A robot's base axis is driven through a hollow shaft with the arm's cables inside it. This pulley turns that shaft. Datum: the face of the shaft's outer bearing; mm.

- Shaft: 30 diameter, bored 21, standing 13 proud of the bearing, with a flat 1 deep from 2 to its end. Nothing may enter the bore.
- Bearing: only its inner ring turns; that ring is 33.8 across.
- Belt: stock 250 mm loop, HTD 5M, 9 wide, its middle at 7. The motor's pulley is of equal size, 55 away, and guides the belt on the side away from the bearing.
- Beside the pulley the housing comes within 26.5 of the axis. Round the bearing, its fixed holder and the housing lie flush with the datum.
- Peak torque 1.3 N m, with the losses of the reducer behind it, at up to 4,930 rpm.
- 200 a year, running in a closed, dry housing.

Belt length and centre distance set the teeth: (250 − 2×55)/5 = 28. The toothed rim is then 43.4 mm across, which leaves 4.5 mm between the 30 mm bore and the bottom of a groove.

A key would weaken the thin hollow shaft. The torque is small, 1.3/0.014 = 93 N at the flat, so one M4 set screw on that flat is enough. It sits in a tooth groove and, at 5 mm long, ends below the groove's bottom.

The pulley is turned from 6061-T6, which keeps the fast shaft light. The teeth are milled while it is still on its bar stub, so they run true to the bore.

A hub 33.5 mm across and 1 mm long touches only the bearing's inner ring. One flange, 47 mm across, guides the belt on the bearing side; the other pulley guards the far side. It clears the housing by 3 mm at its rim, and the fixed face round the bearing by 1 mm, the length of the hub. The toothed face is 10 mm wide for the 9 mm belt.

The part in build123d (millimetres):

```python
"""Hollow shaft pulley."""

import math
from collections import namedtuple
from build123d import *

LEAD = 0.5  # lead-in chamfer
PITCH = {3: 0.5, 4: 0.7, 5: 0.8, 6: 1}
CLEARANCE = {3: 3.4, 4: 4.5, 5: 5.5}
SINK_D = {CLEARANCE[3]: 6.8, CLEARANCE[4]: 9.1}  # for ISO 10642, by the hole
PIN_LEAD = 0.3
MARK_WIDTH = 2.5  # width of a notched zero mark; this pulley has none


def toward(at, angle, along, across=0):
    c, s = math.cos(math.radians(angle)), math.sin(math.radians(angle))
    return at[0] + along * c - across * s, at[1] + along * s + across * c


HOLLOW_D = 30
Tooth = namedtuple("Tooth", "pitch sunk groove depth flank tip back width hub flange set_screw")
HTD_5 = Tooth(5, 1.14, 3.2, 2.2, 6, 0.5, 1.7, 9, 1, 1, (4, 5))
Pulley = namedtuple("Pulley", "tooth teeth bore key hub_d face")
PULLEY_28_HOLLOW = Pulley(HTD_5, 28, HOLLOW_D, 0, 33.5, 10)


def tangents(ring):
    """For each circle of a ring: the points where the outline meets it, lies midway on it, and leaves it."""
    normals = []
    for (ax, az, ar), (bx, bz, br) in zip(ring, ring[1:] + ring[:1]):
        normals.append(math.atan2(bz - az, bx - ax) - math.acos((ar - br) / math.hypot(bx - ax, bz - az)))
    arcs = []
    for (x, z, r), come, go in zip(ring, normals[-1:] + normals, normals):
        turn = (go - come) % math.tau if r > 0 else -((come - go) % math.tau)
        arcs.append([(x + r * math.cos(come + turn * t), z + r * math.sin(come + turn * t)) for t in (0, 0.5, 1)])
    return arcs


def outline(ring, y=None):
    """The wire of a ring: in the XY plane, or upright at y."""
    arcs = [[Vector(u, v) if y is None else Vector(u, y, v) for u, v in arc] for arc in tangents(ring)]
    return Wire([edge for arc, after in zip(arcs, arcs[1:] + arcs[:1]) for edge in (Edge.make_three_point_arc(*arc), Edge.make_line(arc[2], after[0]))])


def slab(ring, z0, z1, plane=Plane.XY):
    return Solid.extrude(plane.offset(z0) * Face(outline(ring)), plane.z_dir * (z1 - z0))


def turned(profile, plane=Plane.XY):
    """A solid of revolution about the plane's normal, from (diameter, height) points."""
    return plane * Solid.revolve(Face(Wire.make_polygon([(d / 2, 0, z) for d, z in profile])), 360, Axis.Z)


def block(x0, x1, y0, y1, z0, z1):
    return Solid.make_box(abs(x1 - x0), abs(y1 - y0), abs(z1 - z0), Plane((min(x0, x1), min(y0, y1), min(z0, z1))))


def rod(d, y0, y1, x=0, z=0):
    return Solid.make_cylinder(d / 2, abs(y1 - y0), Plane((x, min(y0, y1), z), x_dir=(0, 0, -1), z_dir=(0, 1, 0)))


Bore = namedtuple("Bore", "face steps")  # steps of (diameter, depth), each with a lead-in
Taps = namedtuple("Taps", "face spots d depth through", defaults=[False])
Drills = namedtuple("Drills", "face spots d depth head", defaults=[None])  # head: (diameter, depth) of a counterbore, or "sunk"
Reams = namedtuple("Reams", "face spots d depth through lead", defaults=[False, PIN_LEAD])
Pocket = namedtuple("Pocket", "face ring depth")
Slot = namedtuple("Slot", "face ends d depth")  # for a second dowel: as wide as the pin, with a lead-in
Notch = namedtuple("Notch", "face angle floor depth")  # a zero mark in a rim: its way and its floor from the face's origin
Groove = namedtuple("Groove", "face bore")  # round the face's origin, for an O-ring of this bore, which lies against its outer wall
FACE_CORD, FACE_GROOVE = 1, (0.75, 1.5)  # that O-ring's cord; its groove: depth, width
POINT = math.tan(math.radians(20)) / 2  # a drill's point, by its diameter


def notch_ends(cut):
    return [toward((0, 0), cut.angle, cut.floor + MARK_WIDTH / 2 + out) for out in (4, 0)]


def groove_walls(cut):
    outside = cut.bore + 2 * FACE_CORD
    return outside, outside - 2 * FACE_GROOVE[1]


def cutter(cut):
    """The solids that a feature takes away."""
    if isinstance(cut, Groove):
        return [cut.face * tube(*groove_walls(cut), -FACE_GROOVE[0], 0)]
    if isinstance(cut, Pocket):
        return [slab(cut.ring, -cut.depth, 1, cut.face)]
    if isinstance(cut, Slot):
        levels = ((-cut.depth, 0), (-PIN_LEAD, 0), (0, PIN_LEAD))
        return [Solid.make_loft([cut.face.offset(z) * outline([(*end, cut.d / 2 + by) for end in cut.ends]) for z, by in levels], ruled=True)]
    if isinstance(cut, Notch):
        return [slab([(*end, MARK_WIDTH / 2) for end in notch_ends(cut)], -cut.depth, 1, cut.face)]
    if isinstance(cut, Bore):
        profile, top = [(0, 0)], 0
        for d, depth in cut.steps:
            profile += [(d + 2 * LEAD, -top), (d, -top - LEAD), (d, -depth)]
            top = depth
        return [turned([*profile, (0, -top)], cut.face)]
    d, depth = cut.d, cut.depth
    if isinstance(cut, Drills):
        head = [(d, 0)] if not cut.head else [(SINK_D[d] + 1, 0.5), (d, (d - SINK_D[d]) / 2)] if cut.head == "sunk" else [(cut.head[0], 0), (cut.head[0], -cut.head[1]), (d, -cut.head[1])]
        profile = [*head, (d, -depth), (0, -depth)]
    elif cut.through:
        profile = [(d, 0), (d, -depth), (0, -depth)]
    else:
        core, deeper = (d - PITCH[d], depth + 2 * PITCH[d]) if isinstance(cut, Taps) else (d - 0.2, depth + 0.6)
        profile = [(d, 0), (d, -depth), (core, -depth), (core, -deeper), (0, -deeper - core * POINT)]
    if isinstance(cut, Reams) and cut.lead:
        profile[:1] = [(d + 2 * cut.lead, 0), (d, -cut.lead)]
    hole = turned([(0, profile[0][1]), *profile])
    return [cut.face.location * Pos(u, v) * hole for u, v in cut.spots]


def machine(cuts):
    """Cuts the features out of the part that is being built."""
    for kinds in ((Pocket, Slot, Notch, Groove), (Bore,), (Taps, Reams), (Drills,)):
        if solids := [solid for cut in cuts if isinstance(cut, kinds) for solid in cutter(cut)]:
            add(solids, mode=Mode.SUBTRACT)


Turned = namedtuple("Turned", "z0 outside inside grooves cuts", defaults=[(), (), ()])
EDGE = 0.3  # chamfer on turned edges


def contour(z0, steps, outside=True):
    """The (diameter, z) points along a row of steps, with every proud edge chamfered. A step of three numbers is a cone to the third."""
    points, z, way = [], z0, -2 * EDGE if outside else 2 * EDGE
    for k, (d, length, *cone) in enumerate(steps):
        before, after, end = steps[k - 1] if k else None, steps[k + 1] if k + 1 < len(steps) else None, cone[0] if cone else d
        if d:
            last = before and (before[2] if len(before) > 2 else before[0])
            if last != d:
                points += [(d + way, z), (d, z + EDGE)] if not before or (d > last) == outside and last else [(d, z)]
            points += [(end, z + length - EDGE), (end + way, z + length)] if not after or after[0] != end and (end > after[0]) == outside and after[0] else [(end, z + length)]
        else:
            points += [(0, z), (0, z + length)]
        z += length
    return points


def turn_up(piece):
    """Revolves a turned piece in the part that is being built, and machines it."""
    top = piece.z0 + sum(step[1] for step in piece.outside)
    inside = contour(piece.z0, piece.inside, False) or [(0, piece.z0), (0, top)]
    add(turned(contour(piece.z0, piece.outside) + inside[::-1]))
    for d, z, width in piece.grooves:
        add(turned([(d, z), (d + 8, z), (d + 8, z + width), (d, z + width)]), mode=Mode.SUBTRACT)
    machine(piece.cuts)


KEY_SUNK = 0.6  # DIN 6885: the share of a key that lies in the shaft


def pulley_length(pulley):
    return pulley.tooth.hub + pulley.tooth.flange + pulley.face


def pulley_d(pulley):
    return round(pulley.teeth * pulley.tooth.pitch / math.pi - pulley.tooth.sunk, 2)


def pulley_blank(pulley):
    tooth = pulley.tooth
    return Turned(0, [(pulley.hub_d, tooth.hub), (round(pulley_d(pulley) + 3.5), tooth.flange), (pulley_d(pulley), pulley.face)],
                  [(pulley.bore, pulley_length(pulley))])


def keyway_top(pulley):
    return pulley.bore / 2 + (1 - KEY_SUNK) * pulley.key + 0.3


def set_screw_z(pulley):
    return pulley_length(pulley) - pulley.face / 2


def groove_ring(pulley):
    """One tooth space, along +x: round bottom, flared flanks and rounded tips."""
    tooth, rim = pulley.tooth, pulley_d(pulley) / 2
    bottom, flank, reach = rim - tooth.depth + tooth.groove / 2, math.radians(tooth.flank), rim - tooth.tip + 0.02
    angle = math.degrees(flank + math.asin((tooth.groove / 2 + tooth.tip - bottom * math.sin(flank)) / reach))
    (x, y), (u, v) = toward((0, 0), angle, reach), toward((0, 0), angle, rim + 1, 1)
    return [(u, v, 0.9), (x, y, -tooth.tip), (bottom, 0, tooth.groove / 2), (x, -y, -tooth.tip), (u, -v, 0.9)]


def tube(outside, inside, z0, z1):
    return turned([(inside, z0), (outside, z0), (outside, z1), (inside, z1)])


pulley = PULLEY_28_HOLLOW

tooth, rim, length = pulley.tooth, pulley_d(pulley) / 2, pulley_length(pulley)
with BuildPart() as part:
    turn_up(pulley_blank(pulley))
    with BuildSketch(Plane.XY.offset(length)):
        with PolarLocations(0, pulley.teeth):
            add(Face(outline(groove_ring(pulley))))
    extrude(amount=-pulley.face, mode=Mode.SUBTRACT)
    if pulley.key:
        add(block(0, keyway_top(pulley), -pulley.key / 2, pulley.key / 2, 0, length), mode=Mode.SUBTRACT)
    add(rod(tooth.set_screw[0], 0, rim + 1, 0, set_screw_z(pulley)), mode=Mode.SUBTRACT)

result = part.part
```
